Steady the lower end of a lift's lead screw. The screw hangs from bearings above, so its lower journal must be free to move 1 mm each way along its axis.

Measured from the screw's axis and the column's lower end: the column's face is 32 mm behind. It offers M5 clearance holes at ±24 mm and 5 mm pins at ±15 mm, 6 mm proud, all at height 7. The journal is 8 mm and runs in a 608 bearing (22 × 7). The screw's 12 mm shoulder ends at height 14. A 10 mm washer and a screw head hang under the journal, down to height 1.25.

A stop buffer with an M4 stud, 6 mm long, stands on top, 17 mm in front of the axis. The lift can press on it with 330 N. A cable chain's bracket is screwed on from below with two M4, 20 mm behind the axis at ±9.5 mm. The slide comes down to the buffer's top. Make 60 a year.

The bearing carries little; the buffer sets the load. 330 N acts 49 mm in front of the column, which is 16.2 N m. The two M5 screws sit 7 mm above the lower edge, so each sees about 1.2 kN, well within what an M5 clamps with. The pins place the block, so it returns to the screw's line after service.

I mill it from a sawn aluminium block, 56 × 68 mm and 14 mm thick. The bearing's seat is bored 8 mm deep from above, 0.01 mm under size for a light press. The bearing then lies 1 mm below the top face, and that is the gap the screw's shoulder needs. Below the seat a 19 mm bore leaves a ledge for the outer ring and room for the washer and screw head, which stay inside the block.

The threads for buffer and chain bracket go right through the 14 mm.

The part in CadQuery (millimetres):

```python
"""Foot block. The screw's axis is at x = -56, y = 0, and the column's lower end at z = 90; +x points to the front."""

import cadquery as cq

PITCH = {2: 0.4, 2.5: 0.45, 3: 0.5, 4: 0.7, 5: 0.8, 6: 1.0, 8: 1.25, 12: 1.75}
CORE = {2: 1.6, 2.5: 2.05, 3: 2.5, 4: 3.3, 5: 4.2, 6: 5.0, 8: 6.8, 12: 10.2}
LEAD_IN, TIGHT, SNUG = 0.3, 0.02, 0.01  # a lead-in; what a locating pin's hole is over size; what the bearing's seat is under size
PIN_D, PIN_LONG = 5, 12  # the locating pins, half in each piece
PIN_DEEP = PIN_LONG / 2 + 0.2


def both(v, about=0):
    return (about - v, about + v)


SCREW_X = -56
COLUMN_X = (-100, -88)
FOOT_Z, BLOCK_X, BLOCK_Y = (90, 104), (COLUMN_X[1], -32), 34
BEARING_D = 22
BEARING_WIDE = 7
END_FLOAT = 1  # the screw's lower journal, g6, slides so far each way in its bearing, between its shoulder and a washer
LIFT_BUFFER_X = -39
HANG_X = -2
HANG_R = 31
HANG_EAR = 12
HANG_SCREW_D = 4
COLUMN_SCREW_D, COLUMN_SCREW_LONG = 5, 20
MID_Z = sum(FOOT_Z) / 2


def drilled(point, d, depth):
    """A blind hole towards the front that ends in the drill's point."""
    return (
        cq.Workplane("XY", origin=point)
        .polyline([(0, 0), (depth, 0), (depth + 0.3 * d, 0), (depth, d / 2), (0, d / 2)][0:1]
                  + [(depth + 0.3 * d, 0), (depth, d / 2), (0, d / 2)])
        .close()
        .revolve(360, (0, 0, 0), (1, 0, 0))
    )


thread_deep = COLUMN_SCREW_LONG - (COLUMN_X[1] - COLUMN_X[0]) + 2 * PITCH[COLUMN_SCREW_D]

result = (
    cq.Workplane("XY", origin=(sum(BLOCK_X) / 2, 0, FOOT_Z[0]))
    .box(BLOCK_X[1] - BLOCK_X[0], 2 * BLOCK_Y, FOOT_Z[1] - FOOT_Z[0], centered=(True, True, False))
    # Bearing seats and spigot bores, with their lead-in.
    .faces(">Z").workplane(origin=(SCREW_X, 0, 0))
    .cboreHole(19, BEARING_D - SNUG, BEARING_WIDE + END_FLOAT)
    .faces(">Z").edges("%CIRCLE").chamfer(LEAD_IN)
    .faces(">Z").workplane(origin=(0, 0, 0))
    .pushPoints([(LIFT_BUFFER_X, 0)])
    .hole(4)
    .faces(">Z").workplane(origin=(0, 0, 0))
    .pushPoints([(HANG_X - 2 * HANG_R - HANG_EAR, y) for y in both(9.5)])
    .hole(HANG_SCREW_D)
    # Blind tapped holes, drilled three pitches deeper than the thread.
    .faces("<X").workplane(origin=(0, 0, MID_Z))
    .pushPoints([(y, 0) for y in both(24)])
    .cboreHole(CORE[COLUMN_SCREW_D], COLUMN_SCREW_D, thread_deep, thread_deep + 3 * PITCH[COLUMN_SCREW_D])
)
for y in both(15):
    result = result.cut(drilled((COLUMN_X[1], y, MID_Z), PIN_D + TIGHT, PIN_DEEP))
```
